Inner deck of a wheeled toy spider: it closes the gearbox and carries motors, board, cell and castor. Datum: floor z 0, centre line x 0, y toward the tail, mm.

- Belly plate: bosses at (±5.4, 19.5), tops z 13.6. Leg-bar seats at y −15.4 stand 8 apart. Shafts in open seats (y, z): axles (26, 7), pins (31.3, 8.1), (34.8, 12.3), (10.6, 10).
- Two motors 6 × 12, lying across at (31.2, 16.3) and (38.4, 16.3), driving gears on the pin at (34.8, 12.3); fitted from above.
- Board: underside z 20.4, screw at (0, 24).
- Cell 12 × 20 × 5 at y −11.3.
- Castor pin 1.5, head 2.4, at (0, −18.6); fork's collar at z 11.
- Tyres 14.4 × 3 at x ±11.5, throwing dust.
- Charging socket's ears, top z 7.5, out to x ±3.8, y −2.5: 30 N upward.
- Slide switch 8.5 × 3.7 at y −7.2, top z 8.1, to be held down.
- Upper shell presses at z 14.8, from x ±8 outward, y −15.4 and −1, and at the tail, x ±3.2, y 45.1. There the belly plate's screw tower, top z 13, lies below, and the upper shell's screw boss, 3.6 across, comes down at (0, 45.7).
- 200,000 yearly.

One deck can hold every shaft down and carry everything above, so I mould it in ABS, 1.2 mm thick, with all features drawn up or down.

The motors' mesh is the critical fit. A saddle under the deck sits directly on the gear pin at (34.8, 12.3), so the motor beds are placed from that pin and not from the screws. A key between the leg-bar seats, 50 mm ahead, sets the deck straight. The beds are open troughs 6.05 mm wide, with a stop at each end of a motor. Glue keeps each motor down in its bed and from turning.

Fingers reach down to close the shaft seats. Two more stand on the socket's ears, on 0.8 × 1.4 mm each: 30 / 2.24 = 13 MPa. Ears at x ±9 pass that push to the upper shell.

Hoods over the tyres close their wells. The castor swivels in a ribbed boss that gives its pin 2.9 mm of bearing. Low ribs and foam tape hold the cell, and a post and a key hold the board.

The model, in build123d:

```python
"""Gearbox cover."""

import functools
import math
from build123d import *

SIDES = (1, -1)  # left, right
WALL = 1.2
DRAFT = 0.6  # degrees, on ribs and bosses
PLAY = 0.1  # around bought parts
RUN = 0.05  # in the bores and seats that set a mesh or a swivel
FIT = 0.2  # of one moulding in another
END_PLAY = 0.2  # beside what turns
LEAD_IN = 0.3  # at seats, pockets and bores
SEAM = 13
ABDOMEN = (((3.5, 0, SEAM, SEAM), (11, 11.5, 24.1, 4.6), (19, 16, 28.9, 2.1), (28, 17.5, 30, 1.5), (37, 16, 28.1, 2.7), (44, 11.6, 23.8, 5.6), (49.5, 0, SEAM, SEAM)), (2, 2.5))
BAR_X, BAR_Z, BAR_D = 7, 11.5, 3.8  # the plain root bar rocks about this line
LEGS = (
    ((12.7, -19.5, BAR_Z), (19, -26.5, 24), (40.5, -45.5, 11.8), (46, -50.5, 11)),
    ((13, -11.3, BAR_Z), (22, -12.4, 21.7), (51, -15.5, 4.6), (58, -16.3, 3.7)),
    ((12.7, -4.3, BAR_Z), (21.5, -0.5, 21.5), (49, 9.7, 4.5), (55.5, 12.2, 3.6)),
    ((11, 2.2, BAR_Z), (16.5, 9.7, 19.7), (44, 25, 4.8), (50, 28.4, 3.8)),
)
SEATS_Y = [(LEGS[k][0][1] + LEGS[k + 1][0][1]) / 2 for k in (0, 2)]
BAR_CHEEK_X = BAR_X - BAR_D / 2 - 1.1
MODULE = 0.3
PINION_TEETH = 9
GEAR_TEETH = 27
CENTRES = MODULE * (PINION_TEETH + GEAR_TEETH) / 2
COMPOUND_LENGTH = 5
SECOND_RISE, FIRST_RISE = 12, 50  # degrees from shaft to shaft
MOTOR_D, MOTOR_LENGTH, MOTOR_PITCH = 6, 12, 7.2
PIN_D = 1
LEVER_PIN = 10
AXLE_D = 1.5
AXLE_BODY_D = 1.9
TRACK, AXLE_Y, WHEEL_D, WHEEL_WIDTH = 23, 26, 14, 3  # the track leaves room for the walls of the wells
WHEEL_GAP = 0.6
WELL_WALL, WELL_Y = 0.9, (17, 34.5)  # each wheel runs in a well of its own, shut off from the gears; its outer ends
CASTOR_Y = -18.6
SWIVEL_Z = 11
SWIVEL_BOSS_D = 4.6
SWIVEL_RIB_Z = 11.6
RIVET_D = 1.5
RIVET_HEAD_D = 2.4
RIVET_Z = 14.1
AXLE = (AXLE_Y, WHEEL_D / 2)
SECOND = (AXLE[0] + CENTRES * math.cos(math.radians(SECOND_RISE)), AXLE[1] + CENTRES * math.sin(math.radians(SECOND_RISE)))
FIRST = (SECOND[0] + CENTRES * math.cos(math.radians(FIRST_RISE)), SECOND[1] + CENTRES * math.sin(math.radians(FIRST_RISE)))
MOTOR_Z = FIRST[1] + math.sqrt(CENTRES**2 - (MOTOR_PITCH / 2) ** 2)
MOTOR = {side: (FIRST[0] - side * MOTOR_PITCH / 2, MOTOR_Z) for side in SIDES}
FIRST_X = 3.3
WELL_X = FIRST_X + COMPOUND_LENGTH + END_PLAY  # the wall between gears and wheel
PIVOT = (10.6, 10)
LEVER_X = 2
LEVER_HUB = 3.8
SCREW_LENGTH = 6
PILOT_D, PILOT_DEPTH, CLEAR_D, BOSS_D = 1.35, 5.8, 1.9, 3.6
TAIL_SCREW = (0, 45.7)
COVER_SCREW = (5.4, 19.5)
COVER_SCREWS = [(side * COVER_SCREW[0], COVER_SCREW[1]) for side in SIDES]
DECK_Z = 13.6
DECK_TOP = DECK_Z + WALL
CRADLE_WALL, CRADLE_LENGTH, CRADLE_TOP = 1, 5.6, 18.4  # the motors drop in from above
CRADLE_Y = (MOTOR[1][0] - MOTOR_D / 2 - CRADLE_WALL, MOTOR[-1][0] + MOTOR_D / 2 + CRADLE_WALL)
STOP, STOP_LIP = 0.9, 0.9  # a stop at each end of a motor
DECK = ((7.8, -23), (7.8, 1), (5.4, 6.5), (5.4, 15.5), (7.8, 18), (WELL_X + WELL_WALL, 18), (WELL_X + WELL_WALL, CRADLE_Y[0] + STOP))  # left edge
DECK_WINDOWS = ((6.6, -2, -0.3), (5.8, -3.4, -0.8), (6.6, 0.6, 6.6))  # width, from y, to y: for the switch's plug, for its leads between the socket's fingers, and for the levers
EAR_X, EAR_WIDTH = 9, 2
FINGER, SADDLE_Z = 2, 11.6
HOOD_Z, HOOD_R, HOOD_X = SEAM + PLAY, WHEEL_D / 2 + WHEEL_GAP, (TRACK + WHEEL_WIDTH) / 2 + WHEEL_GAP  # the lid of a wheel's well, and the room in its hood
SPINE_X, SPINE, SPINE_TOP, TAB_WIDTH = 2.1, 1.2, 18, 6.4  # ribs and a tail tab take the wheels' load to the shells
CELL_Y = -11.3
CELL_SIZE = (12, 20, 5)
CELL_GAP = 0.4
CELL_RIB = 2
SWITCH_Y = -7.2
SWITCH_Z = 4.6
SWITCH_SIZE = (8.5, 3.7, 3.5)
SOCKET_Y = -2.5
SOCKET_Z = 2.8
SOCKET_SIZE = (4.3, 3.2, 4.7)
SOCKET_FINGER_X, SOCKET_FINGER_Y = (3, 4), (SOCKET_Y - 1, SOCKET_Y + 0.4)  # from, to; two fingers of the cover stand on the ears, and take the plug's push
BOARD_Z, BOARD_THICK = 20.4, 0.8
BOARD_TOP = BOARD_Z + BOARD_THICK
BOARD_EDGE = ((9, 17), (10, 18), (10, 37.5), (5, 43))  # left half
BOARD_END = BOARD_EDGE[-1][1]
BOARD_SCREW, KEY_WIDTH, KEY_DEPTH = (0, 24), 1.2, 0.8
POST_CHEEK = 0.9  # beside a seat
FINGERS = (
    (AXLE, AXLE_D, -0.8, 0.8, FINGER, FIT),
    (AXLE, AXLE_BODY_D, WELL_X, WELL_X + WELL_WALL, AXLE_BODY_D - FIT, 0),
    (SECOND, PIN_D, -0.8, 0.8, FINGER, 0),
    (PIVOT, PIN_D, LEVER_X + LEVER_HUB / 2 + END_PLAY, LEVER_PIN / 2, FINGER, 0),
)


def girth(rows, y, wall=0):
    """Half width, height over the seam and depth under it at y; with wall, those of the room inside."""
    if wall:
        steps = [math.pi * k / 16 for k in range(17)]
        return [min(girth(rows, y + wall * math.cos(t))[i] - wall * math.sin(t) for t in steps) for i in range(3)]
    shares = [math.prod((y - other[0]) / (row[0] - other[0]) for other in rows if other is not row) for row in rows]
    squares = [(half**2, (top - SEAM) ** 2, (SEAM - bottom) ** 2) for _, half, top, bottom in rows]
    return [math.sqrt(max(sum(share * square[i] for share, square in zip(shares, squares)), 0)) for i in range(3)]


def taper(foot, tip):
    return abs(tip - foot) * math.tan(math.radians(DRAFT))


def rib(x0, x1, y0, y1, foot, tip):
    """A drafted block or pocket from height foot to height tip, where its sizes hold."""
    with BuildPart() as block:
        with BuildSketch(Plane(((x0 + x1) / 2, (y0 + y1) / 2, foot), x_dir=(1, 0, 0), z_dir=(0, 0, tip - foot))):
            Rectangle(abs(x1 - x0) + 2 * taper(foot, tip), abs(y1 - y0) + 2 * taper(foot, tip))
        extrude(amount=abs(tip - foot), taper=DRAFT)
    return block.part


def boss(at, d, foot, tip):
    """A drafted post or hole, d across at its tip."""
    with BuildPart() as post:
        with Locations(Plane((*at, foot), z_dir=(0, 0, tip - foot))):
            Cone(d / 2 + taper(foot, tip), d / 2, abs(tip - foot), align=(Align.CENTER, Align.CENTER, Align.MIN))
    return post.part


def pilot(at, mouth, end):
    """A drafted pilot hole with a lead-in, which has its size where the screw grips. It starts just outside its boss."""
    with BuildPart() as hole:
        add(boss(at, PILOT_D - 2 * (taper(mouth, end) - taper(0, SCREW_LENGTH / 2)), mouth, end))
        with Locations(Plane((*at, mouth), z_dir=(0, 0, end - mouth))):
            Cone(PILOT_D / 2 + LEAD_IN + PLAY, PILOT_D / 2, LEAD_IN + PLAY, align=(Align.CENTER, Align.CENTER, Align.MIN))
    return hole.part


def seat(start, end, width, corner, depth, reach, way=1, mouth=None):
    """A drafted U along the line from start to end: its floor lies depth off the line, and it opens up (way = 1) or down.
    It has a lead-in at its mouth, if the height of that is given."""
    along = Vector(end) - Vector(start)
    flare = taper(-depth, reach)
    with BuildPart() as slot:
        with BuildSketch(Plane(start, x_dir=Vector(0, 0, way).cross(along), z_dir=along)) as section:
            Polygon((-width / 2, -depth), (width / 2, -depth), (width / 2 + flare, reach), (-width / 2 - flare, reach), align=None)
            fillet(section.vertices().group_by(Axis.Y)[0], corner)
            if mouth:
                low, high, wide = mouth - LEAD_IN, mouth + PLAY, width / 2 + LEAD_IN + PLAY
                Polygon((-width / 2, low), (width / 2, low), (wide, high), (-wide, high), align=None)
        extrude(amount=along.length)
    return slot.part


def drum(shaft, r, x0, x1):
    """A cylinder about a cross shaft."""
    with BuildPart() as part:
        with Locations(Plane(((x0 + x1) / 2, *shaft), x_dir=(0, -1, 0), z_dir=(1, 0, 0))):
            Cylinder(r, abs(x1 - x0))
    return part.part


def key_block(half, y0, y1, foot, tip):
    """A block across the centre line that goes down between two posts, with a lead-in at each end."""
    with BuildPart() as block:
        add(rib(-half, half, y0, y1, foot, tip))
        chamfer(block.edges().group_by(Axis.Z)[0].filter_by(Axis.Y), LEAD_IN)
    return block.part


def both_sides(x0, x1):
    """A span of x, and its mirror image if it lies off the centre line."""
    return [(x0, x1)] if x0 == -x1 else [(x0, x1), (-x0, -x1)]


@functools.cache
def make_gearbox_cover():
    front, back = CRADLE_Y
    end, stop_x = MOTOR_LENGTH / 2 + PLAY, MOTOR_LENGTH / 2 + PLAY + STOP
    cell_x, cell_y = CELL_SIZE[0] / 2 + CELL_GAP, CELL_SIZE[1] / 2 + CELL_GAP
    with BuildPart() as cover:
        with BuildSketch(Plane.XY.offset(DECK_Z)):
            Polygon(*DECK, *((-x, y) for x, y in DECK[::-1]), align=None)
            with Locations(*[(0, y) for y in SEATS_Y]):
                RectangleRounded(2 * EAR_X, EAR_WIDTH, 0.4)
            for window, y0, y1 in DECK_WINDOWS:
                with Locations((0, (y0 + y1) / 2)):
                    RectangleRounded(window, y1 - y0, 0.5, mode=Mode.SUBTRACT)
        extrude(amount=WALL)
        add([well_lid(side) for side in SIDES])
        # twin cradle for the motors, between two cross walls with a stop at each end; the front stops also carry the board
        add([drum(at, MOTOR_D / 2 + CRADLE_WALL - PLAY, -CRADLE_LENGTH / 2, CRADLE_LENGTH / 2) for at in MOTOR.values()])
        add(rib(-CRADLE_LENGTH / 2, CRADLE_LENGTH / 2, front + PLAY, back - PLAY, DECK_Z, CRADLE_TOP))
        for y, way, top in ((front, 1, BOARD_Z), (back, -1, CRADLE_TOP)):
            add(rib(-stop_x, stop_x, y, y + way * (CRADLE_WALL - 1.5 * PLAY), DECK_Z, CRADLE_TOP))
            add([rib(side * end, side * stop_x, y, y + way * (CRADLE_WALL + STOP_LIP), DECK_Z, top) for side in SIDES])
        with Locations((0, FIRST[0], CRADLE_TOP)):
            Box(CRADLE_LENGTH + 1, back - front, MOTOR_D, align=(Align.CENTER, Align.CENTER, Align.MIN), mode=Mode.SUBTRACT)
        # ribs from the screws to the cradle; the tab lies between the shells at the tail screw
        add([rib(side * SPINE_X - SPINE / 2, side * SPINE_X + SPINE / 2, COVER_SCREW[1] - LEAD_IN, front + LEAD_IN, DECK_Z + END_PLAY, SPINE_TOP) for side in SIDES])
        with BuildSketch(Plane.XY.offset(SEAM)):
            with Locations(TAIL_SCREW):
                Rectangle(TAB_WIDTH, TAIL_SCREW[1] - back + CRADLE_WALL / 2, align=(Align.CENTER, Align.MAX))
                Circle(BOSS_D / 2 + FIT, mode=Mode.SUBTRACT)
        extrude(amount=DECK_TOP - SEAM)
        # ribbed boss that the castor swivels in
        add(boss((0, CASTOR_Y), SWIVEL_BOSS_D, DECK_Z + END_PLAY, SWIVEL_Z))
        add(rib(-SWIVEL_BOSS_D, SWIVEL_BOSS_D, CASTOR_Y - 0.5, CASTOR_Y + 0.5, DECK_Z + END_PLAY, SWIVEL_RIB_Z))
        add(rib(-0.5, 0.5, CASTOR_Y, CELL_Y, DECK_Z + END_PLAY, SWIVEL_RIB_Z))
        with Locations((0, CASTOR_Y, DECK_TOP)):
            CounterBoreHole((RIVET_D + RUN) / 2, RIVET_HEAD_D / 2 + END_PLAY, DECK_TOP - RIVET_Z + END_PLAY)
        with Locations(*[(*at, DECK_Z) for at in COVER_SCREWS]):
            Cylinder(CLEAR_D / 2, 4 * WALL, mode=Mode.SUBTRACT)
        # The cover is located at both ends, 50 apart. A saddle sits on the first pin, between its posts, and so sets the motors' mesh;
        # a key goes down between the root bars' front seats
        add(key_block(FIRST_X - END_PLAY - WALL - RUN, FIRST[0] - PIN_D / 2 - POST_CHEEK, FIRST[0] + PIN_D / 2 + POST_CHEEK, DECK_Z + END_PLAY, SADDLE_Z))
        add(seat((-FIRST_X, *FIRST), (FIRST_X, *FIRST), PIN_D, 0.45 * PIN_D, PIN_D / 2, PIN_D, -1, FIRST[1] - SADDLE_Z), mode=Mode.SUBTRACT)
        add(key_block(BAR_CHEEK_X - RUN, SEATS_Y[0] - 0.5, SEATS_Y[0] + 0.5, DECK_Z + END_PLAY, SADDLE_Z))
        # fingers over the shafts, the root bars, the switch and the socket
        for (y, z), d, x0, x1, width, over in FINGERS:
            add([rib(*span, y - width / 2, y + width / 2, DECK_TOP - END_PLAY, z + d / 2 + over) for span in both_sides(x0, x1)])
        for side in SIDES:
            add(rib(side * (BAR_X - 1), side * (BAR_X + 1), SEATS_Y[0] - 0.5, SEATS_Y[0] + 0.5, DECK_Z + END_PLAY, BAR_Z + BAR_D / 2))
            add(rib(side * (SWITCH_SIZE[0] / 2 - 1), side * SWITCH_SIZE[0] / 2, SWITCH_Y - FINGER / 2, SWITCH_Y + FINGER / 2, DECK_Z + END_PLAY, SWITCH_Z + SWITCH_SIZE[2]))
            add(rib(*(side * x for x in SOCKET_FINGER_X), *SOCKET_FINGER_Y, DECK_Z + END_PLAY, SOCKET_Z + SOCKET_SIZE[2]))
        # ribs round the cell
        for side in SIDES:
            add(rib(side * cell_x, side * (cell_x + WALL), CELL_Y - cell_y / 1.5, CELL_Y + cell_y / 1.5, DECK_Z + END_PLAY, DECK_TOP + CELL_RIB))
        add(rib(-cell_x / 2, cell_x / 2, CELL_Y - cell_y - WALL, CELL_Y - cell_y, DECK_Z + END_PLAY, DECK_TOP + CELL_RIB))
        # post, rest and key for the board
        add(boss(BOARD_SCREW, BOSS_D, DECK_Z + END_PLAY, BOARD_Z))
        add(pilot(BOARD_SCREW, BOARD_Z + PLAY, BOARD_Z - PILOT_DEPTH), mode=Mode.SUBTRACT)
        add(rib(-KEY_WIDTH, KEY_WIDTH, BOARD_END - 1.5 * KEY_DEPTH, BOARD_END + LEAD_IN, DECK_Z + END_PLAY, BOARD_Z))
        add(rib(-KEY_WIDTH / 2, KEY_WIDTH / 2, BOARD_END - KEY_DEPTH + PLAY, BOARD_END + END_PLAY, BOARD_Z, BOARD_TOP))
        add([*map(motor_trough, SIDES), *map(hood_room, SIDES)], mode=Mode.SUBTRACT)
    return cover.part


def motor_trough(side):
    """One bed of the cradle, with a lead-in."""
    wide, reach = MOTOR_D + RUN, CRADLE_LENGTH / 2 + END_PLAY
    return seat((-reach, *MOTOR[side]), (reach, *MOTOR[side]), wide, 0.49 * wide, wide / 2, MOTOR_D / 2, mouth=CRADLE_TOP - MOTOR_Z)


def well_lid(side):
    """Shuts a wheel's well: a plate out to the belly's lip, with a hood over the tyre."""
    steps = [WELL_Y[0] + (WELL_Y[1] - WELL_Y[0]) * k / 4 for k in range(5)]
    edge = [(side * (girth(ABDOMEN[0], y, WALL)[0] - LEAD_IN), y) for y in steps]
    with BuildPart() as lid:
        add(drum(AXLE, HOOD_R + CRADLE_WALL, side * WELL_X, side * (HOOD_X + WELL_WALL)))
        split(bisect_by=Plane.XY.offset(HOOD_Z))
        with BuildSketch(Plane.XY.offset(HOOD_Z)):
            with BuildLine():
                Spline(*edge)
                Polyline(edge[-1], (side * WELL_X, WELL_Y[1]), (side * WELL_X, WELL_Y[0]), edge[0])
            make_face()
        extrude(amount=CRADLE_WALL, dir=(0, 0, 1))
    return lid.part


def hood_room(side):
    return drum(AXLE, HOOD_R, side * (WELL_X + WELL_WALL + PLAY), side * HOOD_X)


result = make_gearbox_cover()
```
